A roof is wanted over the camera of a filming quadcopter. It sits between two metal side walls and shields the camera if the craft tips over.

Datum: the cross axis of its two fixing screws, at the middle. The walls' inner faces are 24.6 mm apart. An M2 screw comes through each wall on the axis and reaches to 9.2 mm from the middle. Each wall also has two pins, 1.8 mm thick and standing 1.2 mm inward, to stop the roof from turning: one 12.1 mm ahead and 0.5 mm below the axis, one 7.2 mm behind and 1.6 mm above.

The camera is 20 mm wide, pivots 11.2 mm ahead and 21 mm below, and tilts 5 to 30 degrees upward. It gets warm. It hangs in a cradle that floats about 1 mm every way on soft dampers. The cradle's side walls stand 10.1 to 11.4 mm from the middle; their tops lie 5.2 mm below the axis at the screws, 2.5 mm below it 3.6 mm ahead, and 1.3 mm below it 8.6 mm ahead. Tipping over can put 13 N on top. 10,000 a year.

Light, stiff and warm from below: glass-filled nylon, injection moulded. The roof is a faceted shell about 30 mm long with walls of 1.2 mm.

Along each side it thickens to a flange that fills the 24.6 mm between the walls with 0.1 mm to spare a side, which the screws draw up. A moulding this wide varies by about 0.1 mm and nylon swells with damp, so with only 0.02 mm a side some roofs would have to be forced in. The flange is about 2.8 mm thick at the screw and has a 3 mm hole for a heat-set insert, since an M2 thread cut in the nylon would wear. Its lower edge lies just above the front pin and its rear edge just ahead of the other, about 0.07 mm away, so one screw a side is enough. Below the screw the flange clears the cradle by 1.0 mm, no more than the cradle floats, so this needs a look on the first sample.

A window in the top lets warm air out. Three ribs, 1.1 mm thick and 3.5 mm apart, run along it and stand proud of the roof, so that they touch the ground before it does when the craft lands flat on its back. If it leans more than 8 degrees onto its nose, the roof's bend 9.1 mm ahead of the axis touches first, and beyond 14 degrees the roof's front edge, 22.2 mm ahead of the axis. The 13 N should be tried on a first sample, on the ribs, on that bend and on the front edge, and so should real cameras tilted above 15 degrees, where room under the roof is tight.

The model, in CadQuery:

```python
"""Canopy. The craft's nose points to +y and up is +z; the middle of the screws' axis, the brief's datum, lies at (0, 53.4, 44.3)."""

import math
import cadquery as cq

DRAFT = 1.0
INSERT_D = 3.0
CHEEK_IN = 12.3
UPPER_SCREW = (53.4, 44.3)
ROOF = [(77, [(9.1, 43), (8.8, 45.6), (3.6, 50.7)]), (62.5, [(10.9, 45), (10.6, 47.7), (4.4, 54.2)]), (45, [(12.25, 46), (12.1, 50.6), (6.7, 54.8)])]
ROOF_ROOM = [(78, [(7.8, 38), (7.5, 44.8), (3, 49.2)]), (62.5, [(9.7, 38), (9.4, 47.1), (3.9, 53)]), (44, [(9.4, 38), (9.1, 51.3), (6.3, 53.6)])]
ROOF_RIM = [(45.7, 55.5), (46.6, 47.9), (62.5, 46.6), (68, 45.9), (71.5, 45.5), (76, 51.6)]
ROOF_FLANGE = [(46.6, 47.9), (47.5, 45), (50.4, 41.3), (54.6, 41.3), (57.4, 44.6), (67.2, 44.8),
               (68, 45.9), (67.2, 46.7), (60.4, 47.4), (59.6, 48.2), (47.6, 49.3)]
ROOF_WINDOW = [(5.5, 49.3), (9, 51.6), (9, 58.3), (4.9, 61.6)]
ROOF_NOTCH = [(4.8, 44), (3, 47.4)]
ROOF_RIB, RIB_PITCH, RIB_T = [(62.4, 52.6), (62.4, 54), (50.6, 55.9), (48.2, 54.5), (48.2, 53.2), (51, 51), (59.5, 51)], 3.5, 1.1
SIDE = "YZ"  # outlines in (y, z), raised along x


def whole(half):
    """The closed outline of which this is the right half."""
    return [*half, *[(-x, y) for x, y in reversed(half)]]


def outline(corners, grow):
    """The counterclockwise corners, moved outward by grow."""
    points, moved = [cq.Vector(*c) for c in corners], []
    for k, point in enumerate(points):
        into = (point - points[k - 1]).normalized()
        out = (points[(k + 1) % len(points)] - point).normalized()
        reach = grow / (1 + into.dot(out))
        moved.append((point.x + (into.y + out.y) * reach, point.y - (into.x + out.x) * reach))
    return moved


def faceted(sections):
    """Flat facets between sections, each a list of points in space."""
    wires = [cq.Wire.makePolygon([cq.Vector(*p) for p in s], close=True) for s in sections]
    return cq.Workplane(obj=cq.Solid.makeLoft(wires, True))


def drafted(corners, start, end, draft=DRAFT):
    """An outline raised from start to end; it narrows by the draft, or widens if that is negative."""
    top = outline(corners, -(end - start) * math.tan(math.radians(draft)))
    return faceted([[(x, y, start) for x, y in corners], [(x, y, end) for x, y in top]])


def across(side_view, half_width):
    """An outline in (y, z), drawn out to both sides."""
    return cq.Workplane(SIDE).polyline(side_view).close().extrude(half_width, both=True)


def roof(stations):
    return faceted([[(x, y, z) for x, z in whole(half)] for y, half in stations])


def under_canopy():
    """All that lies under the canopy's rim and beyond its ends."""
    return across([(20, ROOF_RIM[0][1]), *ROOF_RIM, (100, ROOF_RIM[-1][1]), (100, 20), (20, 20)], 40)


canopy = (
    roof(ROOF)
    .cut(under_canopy())
    .union(across(ROOF_FLANGE, CHEEK_IN - 0.1))  # room for the moulding to vary and swell
    .cut(roof(ROOF_ROOM))
)
for opening in (ROOF_WINDOW, ROOF_NOTCH):
    canopy = canopy.cut(drafted(whole(opening), 46, 58, -DRAFT))

# The ribs are thickest at z = 53.2 and narrow by the draft both up and down
rib_half = [(RIB_T / 2 - abs(z - 53.2) * math.tan(math.radians(DRAFT)), z) for z in (50, 53.2, 57)]
for x in (-RIB_PITCH, 0, RIB_PITCH):
    blade = cq.Workplane("XZ").polyline(whole(rib_half)).close().extrude(-80).translate((x, 0, 0))
    canopy = canopy.union(across(ROOF_RIB, 9).intersect(blade))

canopy = canopy.cut(cq.Workplane(SIDE).center(*UPPER_SCREW).circle(INSERT_D / 2).extrude(15, both=True))

result = canopy
```
